One shaft carries everything that turns in this servo motor. Positions are from the mounting face, with minus toward the machine.

- Pinion, bore 14: −44 to −17, with a 5 × 5 × 20 key and an M5 end screw
- Lip seal, 17: −15.5 to −8.5
- Front bearing, bore 20: 5 to 19, fixed both ways, with a circlip ahead of it
- Rotor pack with end plates, bore 20: 48 to 141, pressed on from the rear
- Rear bearing, bore 12: 159.5 to 169.5
- Resolver rotor, bore 10: 174.2 to 190.2, on a corrugated spring ring 10 wide

At the 12 N m peak, the teeth push sideways with 710 N at −34. Speed is 3000 rpm. The ends must allow the shaft to be held true while the motor is assembled. Quantity: 500 a year.

Diameters fall away from a 26 mm collar between front bearing and rotor. The collar locates the bearing and takes the force when the rotor pack is pressed on. Its seat measures 20.08 mm and is knurled to grip.

The highest bending stress lies in the 16.5 mm relief ahead of the front journal: 710 N × 35.5 mm gives 57 MPa. C45 bears that easily, and it can be induction hardened under the seal lip.

The shaft is turned from bar and ground between centres. Reliefs 1.3 wide let the wheel reach the shoulders. Both centres stay, 7 mm at the nose and 4 mm at the tail, and later hold the shaft during assembly.

The nose ends at −43, 1 mm inside the pinion, so the end screw clamps the pinion and not the shaft. The circlip groove is 19 mm across, and the spring ring's groove 8.5.

CAD program (FreeCAD, mm):

```python
"""Shaft."""

import math
import FreeCAD as App
import Part
from FreeCAD import Vector

LEAD_IN = 0.5
TAP_DRILL = {3: 2.5, 4: 3.3, 5: 4.2, 6: 5}
DRILL_POINT = 118
SHAFT_THREAD, SHAFT_DRILL = 13, 16
SHEET = 0.5
SHEETS = 170
STACK_L = SHEETS * SHEET
STACK_AT = 52
STACK_END_AT = STACK_AT + STACK_L
HUB_BORE = 20
KNURL_GRIP = 0.08  # the seat is drawn plain; its knurl stands 0.15 higher and cuts into sheets and plates
PLATE_T = 4
BEARING_6204 = (20, 47, 14, 28.6, 40)
BEARING_6201 = (12, 32, 10, 18.4, 26.2)
FRONT_BEARING_AT = 5
FRONT_BEARING_END_AT = FRONT_BEARING_AT + BEARING_6204[2]
REAR_BEARING_AT = 159.5
REAR_BEARING_END_AT = REAR_BEARING_AT + BEARING_6201[2]
SHAFT_GROOVE_D, SHAFT_GROOVE_W = 19, 1.3
SEAL_BORE = 17
SHAFT_NOSE_AT, SHAFT_TAIL_AT = -43, 192
SHAFT_END_D = 14
PINION_AT = -17
JOURNAL_AT = 1.5
COLLAR_D = 26
REAR_COLLAR_D = 17
STUB_D, STUB_AT = 10, REAR_BEARING_END_AT - LEAD_IN
RESOLVER_PLAY = 0.02  # between the stub and the resolver rotor's bore
JOURNAL_GRIP, SHAFT_END_GRIP, KEY_GRIP = 0.01, 0.012, 0.02  # k5, k6 and P9
RELIEF_W, RELIEF_DEPTH = 1.3, 0.25
NOSE_CENTRE_D, TAIL_CENTRE_D, CENTRE_ANGLE = 7, 4, 60
KEY_W = 5
KEY_L = 20
KEY_IN_SHAFT = 3
KEY_AT = -30
ROOM_AT = 177
RESOLVER_SEAT = 2.8
RESOLVER_AT = ROOM_AT - RESOLVER_SEAT
RESOLVER_L = 16
RING_GROOVE_D = 8.5
RING_W = 10
RING_GROOVE_W = 10.2
RING_AT = RESOLVER_AT + (RESOLVER_L - RING_W) / 2


def round_piece(points):
    """A round piece about Z, from the (radius, z) points of its outline."""
    corners = [Vector(r, 0, z) for r, z in points]
    section = Part.Face(Part.makePolygon(corners + corners[:1]))
    return section.revolve(Vector(0, 0, 0), Vector(0, 0, 1), 360)


def tapped_hole(size, thread, drill):
    """A blind tapped hole from z = 0 downward: its thread, the drilled end and the drill's point."""
    core = TAP_DRILL[size] / 2
    return round_piece([(0, 0), (size / 2, 0), (size / 2, -thread), (core, -thread), (core, -drill), (0, -drill - core / math.tan(math.radians(DRILL_POINT / 2)))])


def shaft_steps():
    """(diameter, from, to) of the shaft's steps, from the nose."""
    seat = STACK_AT - PLATE_T, STACK_END_AT + PLATE_T
    return [(SHAFT_END_D + SHAFT_END_GRIP, SHAFT_NOSE_AT, PINION_AT), (SEAL_BORE, PINION_AT, JOURNAL_AT), (BEARING_6204[0] + JOURNAL_GRIP, JOURNAL_AT, FRONT_BEARING_END_AT), (COLLAR_D, FRONT_BEARING_END_AT, seat[0]),
            (HUB_BORE + KNURL_GRIP, *seat), (REAR_COLLAR_D, seat[1], REAR_BEARING_AT), (BEARING_6201[0] + JOURNAL_GRIP, REAR_BEARING_AT, STUB_AT), (STUB_D - RESOLVER_PLAY, STUB_AT, SHAFT_TAIL_AT)]


def shaft_grooves():
    """(diameter, from, width): reliefs at the ground shoulders, and the grooves of circlip and tolerance ring."""
    return [(SHAFT_END_D - 2 * RELIEF_DEPTH, PINION_AT - RELIEF_W, RELIEF_W), (SEAL_BORE - 2 * RELIEF_DEPTH, JOURNAL_AT - RELIEF_W, RELIEF_W), (SHAFT_GROOVE_D, FRONT_BEARING_AT - SHAFT_GROOVE_W, SHAFT_GROOVE_W),
            (BEARING_6204[0] - 2 * RELIEF_DEPTH, FRONT_BEARING_END_AT - RELIEF_W, RELIEF_W), (BEARING_6201[0] - 2 * RELIEF_DEPTH, REAR_BEARING_AT, RELIEF_W), (STUB_D - 2 * RELIEF_DEPTH, STUB_AT, RELIEF_W),
            (RING_GROOVE_D, RING_AT - (RING_GROOVE_W - RING_W) / 2, RING_GROOVE_W)]


def shaft_outline():
    """(radius, z) along the shaft; each step that stands free has a lead-in."""
    steps, points = shaft_steps(), []
    for k, (d, start, end) in enumerate(steps):
        before, after = steps[k - 1][0] if k else 0, steps[k + 1][0] if k + 1 < len(steps) else 0
        points += [(d / 2 - LEAD_IN, start), (d / 2, start + LEAD_IN)] if before < d else [(d / 2, start)]
        points += [(d / 2, end - LEAD_IN), (d / 2 - LEAD_IN, end)] if after < d else [(d / 2, end)]
    return points


def centre_depth(diameter):
    return diameter / 2 / math.tan(math.radians(CENTRE_ANGLE / 2))


def key_slot():
    """The keyway's cutter, from its floor outward along Y."""
    r = (KEY_W - KEY_GRIP) / 2
    floor = SHAFT_END_D / 2 - KEY_IN_SHAFT
    low, high = KEY_AT - KEY_L / 2, KEY_AT + KEY_L / 2
    a, b = Vector(r, floor, low + r), Vector(r, floor, high - r)
    c, d = Vector(-r, floor, high - r), Vector(-r, floor, low + r)
    outline = Part.Wire([
        Part.LineSegment(a, b).toShape(),
        Part.Arc(b, Vector(0, floor, high), c).toShape(),
        Part.LineSegment(c, d).toShape(),
        Part.Arc(d, Vector(0, floor, low), a).toShape(),
    ])
    return Part.Face(outline).extrude(Vector(0, KEY_W, 0))


shaft = round_piece([(0, SHAFT_NOSE_AT), *shaft_outline(), (TAIL_CENTRE_D / 2, SHAFT_TAIL_AT), (0, SHAFT_TAIL_AT - centre_depth(TAIL_CENTRE_D))])
for d, start, width in shaft_grooves():
    shaft = shaft.cut(round_piece([(d / 2, start), (COLLAR_D, start), (COLLAR_D, start + width), (d / 2, start + width)]))

hole = tapped_hole(5, SHAFT_THREAD, SHAFT_DRILL)
hole.Placement = App.Placement(Vector(0, 0, SHAFT_NOSE_AT), App.Rotation(Vector(1, 0, 0), 180))
shaft = shaft.cut(hole)
shaft = shaft.cut(Part.makeCone(NOSE_CENTRE_D / 2, 0, centre_depth(NOSE_CENTRE_D), Vector(0, 0, SHAFT_NOSE_AT)))
shaft = shaft.cut(key_slot())

result = shaft.removeSplitter()
Part.show(result)
```
